Design the fixed seat of a regulator's relief valve. It screws into the body, and the valve's cap screws onto it.

Datum: the outer face of a copper gasket, 15.5 x 12.2 x 1.5, lying on the body; outward positive.

- Body port: M12 x 1, full thread to −10 mm.
- Obstacle: the body's round bell slopes outward from about 10 mm to one side of the axis and reaches +6.5 mm. A ring spanner must still fit.
- Cap: M12 x 1 inside, 11 mm bore beyond its thread, 16 mm across flats. It starts at about +9.5 mm and may be turned in to +8 mm.
- Closing disc: an 8 mm rubber face at +21.6 mm, to be pressed in by 0.4 mm. The spring gives 23 N.

It should open near 7.5 bar and pass far more than a main valve stuck open at 0.9 mm². Yearly number: 20,000.

Spring and opening pressure fix the sealing area: 23 N / 0.75 MPa = 31 mm², a circle of about 6.3 mm. So the bore is 6 mm and the lip 6.6 mm outside, a land of 0.3 mm that beds into the rubber. The bore's 28 mm² is some thirty times the stuck valve's opening.

The lip ends at +22 mm, 0.4 mm into the rubber's place. It tapers from 8.6 mm at its foot, which leaves gas a way out between lip and cap.

The nozzle is turned from 16 mm hexagon brass, C360. Its hexagon is 8 mm high. Only 1.5 mm of that stands past the bell's 6.5 mm, but a spanner's ring 25 mm across goes partly down beside the bell's edge and grips about 4 mm. An M12 x 1 stud, 10 mm long, goes through the gasket and 8.5 mm into the body. The matching spigot for the cap is 8 mm long. Both threads have 1.5 mm reliefs at the hexagon, so gasket and cap can come right up to it.

The part in OpenSCAD (millimetres):

```openscad
/* Relief nozzle. */

$fn = 96;
eps = 0.01;

FINE = 1;  // pitch of the small metric threads
RELIEF_M = 12;
LEAD = 0.7;
NECK_W = 1.5;
NECK_CUT = 1.4 * FINE;
RELIEF_BORE = 6;
RELIEF_AF = 16;
RELIEF_HEX = 8;
RELIEF_STUD = 10;
RELIEF_SPIGOT = 8;
LIP_D = 6.6;
LIP_H = 6;

top = RELIEF_HEX + RELIEF_SPIGOT;
plain = RELIEF_M - NECK_CUT;

module rod(d, z0, z1) {
    translate([0, 0, z0])
        cylinder(d = d, h = z1 - z0);
}

// Hexagon bar with its corners turned off at 30 degrees.
module hexagon(af, z0, z1) {
    corner = af / cos(30);
    flat = 0.97 * af;
    drop = (corner + 1 - flat) / 2 * tan(30);
    intersection() {
        rod(corner, z0, z1, $fn = 6);
        spun([
            [0, z0], [flat, z0], [corner + 1, z0 + drop],
            [corner + 1, z1 - drop], [flat, z1], [0, z1]
        ]);
    }
}

// A solid of revolution through [diameter, z].
module spun(corners) {
    rotate_extrude()
        polygon([for (c = corners) [c[0] / 2, c[1]]]);
}

module nozzle() {
    difference() {
        union() {
            hexagon(RELIEF_AF, 0, RELIEF_HEX);
            spun([
                [0, -RELIEF_STUD],
                // threaded stud and its neck
                [RELIEF_M - 2 * LEAD, -RELIEF_STUD],
                [RELIEF_M, -RELIEF_STUD + LEAD],
                [RELIEF_M, -NECK_W],
                [plain, -NECK_W],
                // spigot above the hexagon
                [plain, RELIEF_HEX + NECK_W],
                [RELIEF_M, RELIEF_HEX + NECK_W],
                [RELIEF_M, top - LEAD],
                [RELIEF_M - 2 * LEAD, top],
                // tapered lip
                [LIP_D + 2, top],
                [LIP_D, top + LIP_H],
                [0, top + LIP_H]
            ]);
        }
        rod(RELIEF_BORE, -RELIEF_STUD - eps, top + LIP_H + eps);
    }
}

nozzle();
```
